Design the hand-turned lock for the folding arm of a crop-spraying drone. Measured outward from the joint face, two half-round fittings form a cone, 41.4 mm across at 18 mm and 39.4 mm at 34 mm. One of them continues as a male M39 × 3 thread from 35.5 to 59 mm, and a 30 mm arm tube runs on from there. Tightened, the lock must hold both halves together against 50 N m of bending from the rotor and not shake loose. Released, it slides out along the tube and frees the fold. Hirers work it with wet or gloved hands, and it must still tighten after wear. Yearly need: 4,000.

One piece can do both jobs: a female cone closes the halves while a thread pulls it home. I mould it in PA6-GF30 and cut the thread afterwards, because that fit decides how it runs. The groove in the nose is cut then too, as a plain core couldn't be drawn out of it.

The sleeve is 56 mm long. Its first 16 mm match the cone, which narrows 2 mm over that length. The thread starts 5 mm later than the male one, so the sleeve can travel 5 mm further and take up 0.6 mm of wear on the diameter. At 3 mm pitch, seven turns move it 21 mm and clear the thread.

The nose closes to 30.4 mm round the tube. A groove in it holds a 29.5 × 2 mm O-ring that drags on the tube and resists vibration. Outside, 24 ribs on a body about 46 mm across give wet hands a grip.

The model, in FreeCAD:

```python
"""Lock sleeve. z runs outward from its mouth, which lies 18 mm from the joint face when tightened."""

import math
import FreeCAD as App
import Part
from FreeCAD import Vector

DRAFT = 0.6
OUTER_D = 30
LOCK_D = 39
LOCK_PITCH = 3
CONE_D = (41.4, 39.4)
CRADLE_L = 34
TIP_L = 59
TAKE_UP = 5  # the sleeve can go so much further, 0.6 on the cone's diameter
DRAG_GROOVE = (33.5, 2.5)
DRAG_Z = 51.5
SLEEVE_FROM, SLEEVE_L, SLEEVE_D, SLEEVE_NOSE_D, SLEEVE_RIBS = 18, 56, 46, 35, 24


def sin(angle):
    return math.sin(math.radians(angle))


def cos(angle):
    return math.cos(math.radians(angle))


def tan(angle):
    return math.tan(math.radians(angle))


def swung(x, y, angle):
    return (x * cos(angle) - y * sin(angle), x * sin(angle) + y * cos(angle))


TIP_THREAD = (CRADLE_L + LOCK_PITCH / 2, TIP_L)
SLEEVE_THREAD = (TIP_THREAD[0] + TAKE_UP - SLEEVE_FROM, TIP_L + 1 - SLEEVE_FROM)


def turned(profile):
    """A profile of (diameter, height) revolved about z."""
    points = [Vector(d / 2, 0, z) for d, z in profile]
    face = Part.Face(Part.makePolygon(points + points[:1]))
    return face.revolve(Vector(0, 0, 0), Vector(0, 0, 1), 360)


def posts(points, d, start, end, draft=0):
    """Round bosses, d across at start."""
    height = end - start
    return [Part.makeCone(d / 2, d / 2 - height * tan(draft), height, Vector(x, y, start)) for x, y in points]


cone, seat = SLEEVE_THREAD[0], SLEEVE_THREAD[1] + 2 * LOCK_PITCH  # with the thread's relief
sleeve = turned([(CONE_D[0], 0), (SLEEVE_D + 0.5, 0), (SLEEVE_D - 0.5, seat), (SLEEVE_NOSE_D + 3, seat + 5), (SLEEVE_NOSE_D, SLEEVE_L),
                 (OUTER_D + 0.4, SLEEVE_L), (OUTER_D + 0.8, seat), (LOCK_D, seat), (LOCK_D, cone), (CONE_D[1], CRADLE_L - SLEEVE_FROM)])
ribs = posts([swung(SLEEVE_D / 2 - 0.3, 0, 360 * k / SLEEVE_RIBS) for k in range(SLEEVE_RIBS)], 2.8, 0, seat - 4, DRAFT)  # grip ribs
sleeve = sleeve.multiFuse(ribs).removeSplitter()
groove = Part.makeCylinder(DRAG_GROOVE[0] / 2, DRAG_GROOVE[1], Vector(0, 0, DRAG_Z - DRAG_GROOVE[1] / 2))
sleeve = sleeve.cut(groove)

result = sleeve
Part.show(result)
```
